Above the door of each chemical cabinet is an opening to the pump room. It needs a cover that staff can see through and take off when a pump is serviced.

Measured from the bay's middle and the site floor, the opening is 642 mm wide and runs from 2,039 to 2,321 mm high. The front wall is 12 mm PP and may be tapped anywhere round the opening. A foam gasket, 4 mm thick, lies between wall and cover and is squeezed to 3 mm. A drip strip 610 mm long is cemented to the cover's inner face at 2,072 mm.

The door below ends at 1,947 mm, and a signal tower's foot comes down to 2,361 mm. The exhaust draws 250 Pa inside. Acid and alkali fumes, and spray from a leaking joint, can reach the inner face. We make 80 a year.

The cover has to be clear, resist acid and alkali, and press evenly on a soft gasket. I chose clear PVC sheet, routed to 684 x 325 mm with 32 mm corners. The drip strip can be cemented to it.

It overlaps the opening by 21 mm or more on every side, which gives room for gasket and screws. Top and bottom edges, at 2,343 and 2,018 mm, stay clear of the tower's foot and the door.

A thickness of 6 mm is enough. The draught pulls with only 250 Pa x 0.642 m x 0.282 m = 45 N, and the sheet is held all round across a short span of 282 mm.

Fourteen 6.6 mm holes take M6 screws into the wall. They lie 10 or 11 mm outside the opening and 11 mm inside the sheet's edge. Five along each long edge, 124 mm apart, and two on each short one keep the sheet from bowing off the gasket between screws.

The model, in CadQuery:

```python
"""Window, drawn lying flat: x runs from the bay's middle, y is the height above the site floor and z the thickness."""

import cadquery as cq

CLEAR = {4: 4.5, 5: 5.5, 6: 6.6, 8: 9, 10: 11}
PANE_W = 684
PANE_R = 32
WINDOW_Z, WINDOW_T = (2018, 2343), 6
WINDOW_SCREWS = [(124 * i, z) for i in range(-2, 3) for z in (2029, 2332)] + [(x, z) for x in (-331, 331) for z in (2105, 2256)]

result = (
    cq.Workplane("XY", origin=(0, sum(WINDOW_Z) / 2, 0))
    .rect(PANE_W, WINDOW_Z[1] - WINDOW_Z[0])
    .extrude(WINDOW_T)
    .edges("|Z")
    .fillet(PANE_R)
    .cut(cq.Workplane("XY").pushPoints(WINDOW_SCREWS).circle(CLEAR[6] / 2).extrude(WINDOW_T))
)
```
